Over a generator's 480 V breaker box a hood must keep drips and fingers off the cables. From the middle of the box's front, at its foot, x runs along it, y inward and z up. The box is 876 mm long and 163 mm deep. A steel flange at its back, top at z = 948, has M5 nuts at x = ±125 and ±375, y = 147. The front cover, 2 mm thick, lies at y = 0. It reaches z = 677, and z = 720 over its middle 838 mm, and must come off forward with the hood in place. A door latch turns about x = -424, z = 754; to fit its bolt, keep x below -405 free to y = 45, from z = 735 up. It is warm there, and the material must not feed a fire. Yearly number: 1,000.

The hood has sloping faces, rounded ends and a corner cut away for the latch. In sheet metal that would be many welded seams, so I mould it in flame-retardant ABS, which also insulates over live cables.

It is 920 mm long and covers z = 678 to 952. It is open below and behind. The front leans back toward the top, the ends have 1.5 degrees of draft, and the latch's recess opens upward. The tool therefore parts at the rim and needs no slides. The opening for the cover, 840 mm wide and up to z = 721, starts at the rim for the same reason and leaves 1 mm round the cover.

The wall is 4 mm. From a sprue in the middle of the top, the melt runs about 730 mm to the far corners, some 180 wall thicknesses. At 3 mm it would be over 240, too far for ABS. Four M5 screws hold the top to the flange. Round 5.5 mm holes would leave them only 0.25 mm each way, which is too little: warmed by 40 °C, the ABS outgrows the steel by 375 × 0.00007 × 40 = 1 mm at the outer screws, and scatter in the moulding's shrinkage, ±0.15%, adds 0.6 mm. All four holes are therefore slots along x, 5.5 mm wide and 9 mm long, which give 2 mm each way, and 15 mm washers under the screw heads cover them. The slots don't place the hood along x, and the cover has only 1 mm at each side, so the fitter centres the opening on the cover before tightening the screws.

The model, in CadQuery:

```python
"""Breaker box hood."""

import math
import cadquery as cq

BOX_DEPTH = 163
HOOD = [(126, 952), (70, 902), (1, 728), (0, 678)]  # its creases from the top down, then its rim
HOOD_HALF, HOOD_R, HOOD_WALL, HOOD_DRAFT, HOOD_MOUTH = 460, 30, 4, 1.5, (420, 28)  # the last: half width and corner of its opening for the cover
COVER_Z = (15, 720)
HOOD_RECESS, HOOD_RECESS_Z, HOOD_RECESS_R = [(-358, -20), (-402, 62)], 733, 12  # its slanted wall in plan, and its floor; it leaves room to fit the latch's bolt
Z = cq.Vector(0, 0, 1)
CLEARANCE = {3: 3.4, 4: 4.5, 5: 5.5, 6: 6.6, 8: 9, 10: 11, 12: 13.5}
SCREW_SLOT = 9  # length of the screws' slots, in which the hood grows along the steel flange; 15 mm washers cover them


def tan(degrees):
    return math.tan(math.radians(degrees))


def folded(path, t):
    """Far face of a bent sheet. The path follows one face, the metal lies to its left."""
    ways = [(cq.Vector(*b) - cq.Vector(*a)).normalized() for a, b in zip(path, path[1:])]
    far = []
    for p, before, after in zip(path, ways[:1] + ways, ways + ways[-1:]):
        shift = Z.cross(before + after) * (t / (1 + before.dot(after)))
        far.append((p[0] + shift.x, p[1] + shift.y))
    return far


def on_surface(edge, body):
    """Whether the middle of an edge lies on the surface of a body."""
    middle = cq.Vertex.makeVertex(*edge.positionAt(0.5).toTuple())
    return middle.distance(body.val().Shells()[0]) < 0.01


def hood_body(wall=0):
    """The hood as a solid, or with wall the room inside it; it is open below and behind."""
    top, rim, lean = HOOD[0][1], HOOD[-1][1], tan(HOOD_DRAFT)
    skin = folded([(2 * BOX_DEPTH, top), *HOOD], wall)[::-1]
    half, draw_in = HOOD_HALF - wall, (top - rim) * lean
    mouth, corner = HOOD_RECESS
    plan = [(-2 * HOOD_HALF, corner[1]), corner, mouth, (-2 * HOOD_HALF, mouth[1])]

    recess = (
        cq.Workplane("XY", origin=(0, 0, HOOD_RECESS_Z - wall))
        .polyline(folded(plan, wall))
        .close()
        .workplane(offset=top - rim)
        .polyline(folded(plan, wall + draw_in))
        .close()
        .loft(ruled=True)
    )
    recess = (
        recess.edges()
        .filter(lambda e: e.Center().y > 0 and e.Center().x > -1.9 * HOOD_HALF and e.Center().z < top)
        .fillet(HOOD_RECESS_R + wall)
    )

    sides = (
        cq.Workplane("XZ")
        .polyline([(-half, rim), (half, rim), (half - draw_in, top), (draw_in - half, top)])
        .close()
        .extrude(-2 * BOX_DEPTH)
    )
    body = (
        cq.Workplane("YZ", origin=(-half, 0, 0))
        .polyline([(2 * BOX_DEPTH, rim), (skin[0][0], rim), *skin[1:]])
        .close()
        .extrude(2 * half)
        .intersect(sides)
    )
    body = (
        body.edges()
        .filter(lambda e: e.Center().z > rim + 1 and e.Center().y < 2 * BOX_DEPTH - 1)
        .fillet(HOOD_R - wall)
    )

    back = BOX_DEPTH + wall
    behind = (
        cq.Workplane("YZ", origin=(-HOOD_HALF, 0, 0))
        .polyline([(back + draw_in, rim), (2 * BOX_DEPTH, rim), (2 * BOX_DEPTH, top), (back, top)])
        .close()
        .extrude(2 * HOOD_HALF)
    )
    body = body.cut(behind)

    # round the edge where the recess breaks through the skin
    return (
        body.cut(recess)
        .edges()
        .filter(lambda e: on_surface(e, body) and on_surface(e, recess))
        .fillet(1.5 * HOOD_WALL - wall)
    )


def hood_mouth():
    """The opening in the hood's front, from its rim up."""
    (half, r), rim, top = HOOD_MOUTH, HOOD[-1][1], COVER_Z[1] + 1
    return (
        cq.Workplane("XZ", origin=(0, -1, 0))
        .polyline([(half + 2, rim), (half, top), (-half, top), (-half - 2, rim)])
        .close()
        .extrude(-(2 * HOOD_WALL + 1))
        .edges("|Y")
        .edges(">Z")
        .fillet(r)
    )


hood_screws = (
    cq.Workplane("XY", origin=(0, BOX_DEPTH - 16, HOOD[0][1]))
    .rarray(250, 1, 4, 1)
    .slot2D(SCREW_SLOT, CLEARANCE[5])
    .extrude(-1.5 * HOOD_WALL)
)

result = hood_body().cut(hood_body(HOOD_WALL)).cut(hood_mouth()).cut(hood_screws)
```
